The platform carries a sample holder in a scanning stage and moves 0.3 mm along X, Y and Z. Datum: centre of its top face; depths run downward, in mm.

- Holder: M3 threads at (±40, ±15) and (±15, ±40), for screws 5 deep, not breaking through. Load 0.5 kg; 50 N down and 10 N up in handling.
- Light path: 66 square, corner radius 2.
- Four lift drives at (0, ±37.5) and (±40, 0): pads 6 wide, tops at depth 7.5, each with an M2.5 thread for a screw from above.
- A wall round the light path, 68 square outside, ends at depth 6.4. It is the lower overload stop.
- A fixed cover with a 95 square window lies between depths 1 and 3. It must stop the platform after at least 0.5 of lift, and dust should not fall straight past the edge.
- Clean air, −20 to 80 °C; 200 a year.

Blind threads need depth, while the rest of a moving plate should stay light. I therefore mill 7075-T6 to 8 mm only in a band under the load holes. The holes are drilled 7.1 mm deep, and the drill's point stays within the 0.9 mm below.

Inside the band, a 69 mm square recess clears the wall round the light path by 0.5 mm a side. The plate is 5.5 mm thick there, so it lands on the wall after 0.9 mm.

The top is 93 mm square, 1 mm clear of the window all round. Below the cover a lip 1 mm thick widens the platform to 99 mm. It reaches 2 mm under the cover, catches dust and stops the lift after 0.6 mm.

Grooves 6.1 mm wide and 0.5 mm deep locate the drives' 6 mm pads. The screw heads sink into 2.6 mm counterbores, so the holder lies flat. The top is lapped before anodising.

The part in build123d (millimetres):

```python
"""Platform. Z = 0 is the band's underside and Z points up, so the datum, the centre of the top face, is at Z = 8."""

from build123d import *

HEIGHT = 29
APERTURE, APERTURE_R = 66, 2
LINER = 1
GAP = 0.5  # round what moves
KEY_DEPTH = 0.5
PAD_GROOVE = 6.1
TOP, PLATFORM, PLATFORM_R, SEAM = 30, 93, 10, 5.5  # SEAM: the platform's share of the aperture wall
PLATFORM_T, BAND, BAND_R = 8, 88, 30  # a band underneath backs the load holes and keys the lift frames
LOAD_SPAN, LOAD_PITCH = 80, 30  # ISO M3
LOAD_DRILL = 7.1
LIFT_X, LIFT_Y = 40, 37.5
TOP_T = 2
LIP, LIP_T, LIP_GAP = 3, 1, 0.6  # dust trap under the top cover, and a stop beyond the stroke and its drift at -20 C
M2, M25, M3 = 2, 2.5, 3
CLEAR = {M2: 2.5, M25: 3, M3: 3.8}  # clearance holes by thread size; only that for M2.5 is used here
CAP_BORE = 5
CAP_DEPTH = 2.6
TOP_LEDGE = HEIGHT - TOP_T
BAND_H = PLATFORM_T - SEAM
LIP_Z = PLATFORM_T - (TOP - TOP_LEDGE) - LIP_GAP - LIP_T


def about_x(half):
    return [(x, -y, *r) for x, y, *r in reversed(half)] + half


def about_y(half):
    return half + [(-x, y, *r) for x, y, *r in reversed(half)]


def all_round(quarter):
    return about_y(about_x(quarter))


def square(side, radius):
    return all_round([(side / 2, side / 2, radius)])


OPENING = square(APERTURE, APERTURE_R)
BAND_OUTLINE, BAND_WINDOW = square(BAND, BAND_R), square(APERTURE + 2 * (LINER + GAP), APERTURE_R + LINER + GAP)
LOAD_HOLES = all_round([(LOAD_SPAN / 2, LOAD_PITCH / 2), (LOAD_PITCH / 2, LOAD_SPAN / 2)])
LIFT_HOLES = [(0, -LIFT_Y), (LIFT_X, 0), (0, LIFT_Y), (-LIFT_X, 0)]


def profile(corners):
    """A polygon with a radius at each corner."""
    with BuildSketch(mode=Mode.PRIVATE) as sketch:
        with BuildLine():
            FilletPolyline([(x, y) for x, y, _ in corners], radius=[r for *_, r in corners], close=True)
        make_face()
    return sketch.sketch


with BuildPart() as platform:
    with BuildSketch(Plane.XY.offset(LIP_Z)):
        RectangleRounded(PLATFORM, PLATFORM, PLATFORM_R)
    extrude(amount=PLATFORM_T - LIP_Z)
    with BuildSketch(Plane.XY.offset(LIP_Z)):
        RectangleRounded(PLATFORM + 2 * LIP, PLATFORM + 2 * LIP, PLATFORM_R + LIP)
    extrude(amount=LIP_T)
    extrude(profile(BAND_OUTLINE), LIP_Z)
    extrude(profile(BAND_WINDOW), BAND_H, mode=Mode.SUBTRACT)
    extrude(profile(OPENING), PLATFORM_T, mode=Mode.SUBTRACT)
    with BuildSketch():  # grooves across the band take the lift frames' pads
        for turn in (0, 90):
            Rectangle(PLATFORM, PAD_GROOVE, rotation=turn)
    extrude(amount=KEY_DEPTH, mode=Mode.SUBTRACT)
    with Locations(Plane.XY.offset(PLATFORM_T)):
        with Locations(LOAD_HOLES):
            Hole(M3 / 2, LOAD_DRILL)
        with Locations(LIFT_HOLES):
            CounterBoreHole(CLEAR[M25] / 2, CAP_BORE / 2, CAP_DEPTH)

result = platform.part
```
